The motor's pinion drives this gear, which sits on the bevel pinion's shaft and turns it at 2900 rpm. A jam puts 111 N m on it, in either direction.

- Pinion: 25 teeth, normal module 2, right-hand helix of 15.2 degrees, 21 mm wide, 57 mm away. The reduction is 1.2.
- Shaft: seat 24.04 mm, key 6 × 6 × 14 sunk 3.5 mm. Measured from the bearing's inner ring, against which the gear rests, the seat ends at 18 mm and an M20 × 1 thread follows for a 32 mm locknut.
- The pinion's teeth run from −0.5 to 20.5 on the same scale.

The locknut must clamp the gear and the bearings together. Oil-splashed. Play in the mesh: about 0.18 mm. An outside shop grinds flanks. Plan for 400 a year.

A reduction of 1.2 from 25 teeth gives 30. The pinion's helix then fixes this one at 15.2 degrees, left-hand, and the gear is 66.2 across.

The tooth force in a jam is 111 / 0.0311 = 3.6 kN. I use 16MnCr5, turned, broached, hobbed and case-hardened, with a ground bore.

The width is 19 mm, which does two things. It ends 1 mm past the shaft's seat, so the nut presses on the gear and not on the shaft's step. It also lies wholly within the pinion's teeth, with 0.5 and 1.5 mm to spare.

The 24 bore is a press fit of 0.04 with a keyway. More than 13 mm of steel remains between keyway and tooth root, so the gear stays a plain disc with flat sides. Each tooth is thinned by 0.09, half of the play wanted.

The part in FreeCAD (millimetres):

```python
"""First wheel."""

import math
import FreeCAD as App
import Part
from FreeCAD import Vector

MOTOR_Z = 122
LAY_Z = 65
FIRST_TEETH, FIRST_MODULE, FIRST_CENTRES = (25, 30), 2, MOTOR_Z - LAY_Z
PRESSURE_ANGLE = 20
FIRST_BACKLASH = 0.09
FIRST_HELIX = math.degrees(math.acos(FIRST_MODULE * sum(FIRST_TEETH) / 2 / FIRST_CENTRES))
LEAD = 0.8  # lead-in chamfer
FIRST_KEY = (6, 6, 14, 3.5)
KEY_ROOM = 0.3
FIRST_BORE = 24
FIRST_WHEEL_W = 19

ORIGIN, Z_AXIS = Vector(0, 0, 0), Vector(0, 0, 1)


def tan(degrees):
    return math.tan(math.radians(degrees))


def polar(radius, degrees, z):
    return Vector(radius * math.cos(math.radians(degrees)), radius * math.sin(math.radians(degrees)), z)


def turned(profile):
    """The solid of an outline of (radius, z) points, revolved about z."""
    points = [Vector(r, 0, z) for r, z in profile]
    return Part.Face(Part.makePolygon(points + points[:1])).revolve(ORIGIN, Z_AXIS, 360)


def keyway_top(key, bore):
    return bore / 2 + key[1] - key[3] + KEY_ROOM


def keyway(key, bore):
    """The room of a key in a hub along z, on its +x side."""
    return Part.makeBox(keyway_top(key, bore), key[0], 200, Vector(0, -key[0] / 2, -100))


def pitch_radius(module, teeth, helix):
    return module * teeth / 2 / math.cos(math.radians(helix))


def helical_gaps(module, teeth, helix, z0, z1, backlash, shift=0.0):
    """The involute tooth gaps of a helical gear from z0 to z1; a tooth is centred on +x at z0."""
    pitch = pitch_radius(module, teeth, helix)
    angle = math.atan(tan(PRESSURE_ANGLE) / math.cos(math.radians(helix)))
    base, root, tip = pitch * math.cos(angle), pitch + (shift - 1.25) * module, pitch + (shift + 1) * module + 0.8

    def half_gap(r):
        at = math.acos(min(base / r, 1))
        return math.degrees((math.pi / 2 - 2 * shift * tan(PRESSURE_ANGLE)) / teeth + backlash / 2 / pitch + math.tan(at) - at - math.tan(angle) + angle)

    start = max(base, root)
    radii = [start + (tip - start) * (k / 5) ** 1.5 for k in range(6)]
    lead_in = 1  # the gap runs out past both faces
    twist = math.degrees(tan(helix) / pitch)
    middle = 180 / teeth - lead_in * twist
    bottom = z0 - lead_in
    length = z1 - z0 + 2 * lead_in

    flanks = []
    for side in (-1, 1):
        flank = Part.BSplineCurve()
        flank.interpolate([polar(r, middle + side * half_gap(r), bottom) for r in radii])
        flanks.append(flank.toShape())
    foot = [polar(r, middle + side * half_gap(start), bottom) for side, r in ((-1, start), (-1, root), (1, root), (1, start))]
    foot = Part.makePolygon(foot if start > root else foot[1:3])
    top = Part.makeLine(*[polar(tip, middle + side * half_gap(tip), bottom) for side in (-1, 1)])
    gap = Part.Wire(foot.Edges + [flanks[1], top, flanks[0]])

    # sweep up the axis, turned by a helix
    spine = Part.Wire([Part.makeLine(Vector(0, 0, bottom), Vector(0, 0, bottom + length))])
    guide = Part.makeHelix(360 / abs(twist), length, 1, 0, twist < 0)
    guide.translate(Vector(0, 0, bottom))
    sweep = Part.BRepOffsetAPI.MakePipeShell(spine)
    sweep.setAuxiliarySpine(guide, True, 0)
    sweep.add(gap)
    sweep.build()
    sweep.makeSolid()
    one = sweep.shape()
    return [one.rotated(ORIGIN, Z_AXIS, 360 * k / teeth) for k in range(teeth)]


def first_wheel_blank():
    """A ring with its four edges chamfered."""
    teeth, width = FIRST_TEETH[1], FIRST_WHEEL_W
    pitch = pitch_radius(FIRST_MODULE, teeth, FIRST_HELIX)
    r, s = FIRST_BORE / 2, pitch + FIRST_MODULE
    # the outer chamfers run on to a ridge, which the tip cylinder trims
    outside = [(s - LEAD, 0), (s - LEAD + width / 2, width / 2), (s - LEAD, width)]
    inside = [(r + LEAD, 0), (r, LEAD), (r, width - LEAD), (r + LEAD, width)]
    ring = turned(outside + inside[::-1])
    tips = Part.makeCylinder(s, width + 2, Vector(0, 0, -1))
    # the seams of the round faces lie in tooth gaps, so that each tooth keeps whole faces
    seam = 180 / teeth - math.degrees(tan(FIRST_HELIX) / pitch) * width / 2
    ring = ring.rotated(ORIGIN, Z_AXIS, seam + 180 / teeth)
    tips = tips.rotated(ORIGIN, Z_AXIS, seam)
    return ring.common(tips)


gear = first_wheel_blank()
gear = gear.cut(keyway(FIRST_KEY, FIRST_BORE))
gear = gear.cut(helical_gaps(FIRST_MODULE, FIRST_TEETH[1], -FIRST_HELIX, 0, FIRST_WHEEL_W, FIRST_BACKLASH))

result = gear
Part.show(result)
```
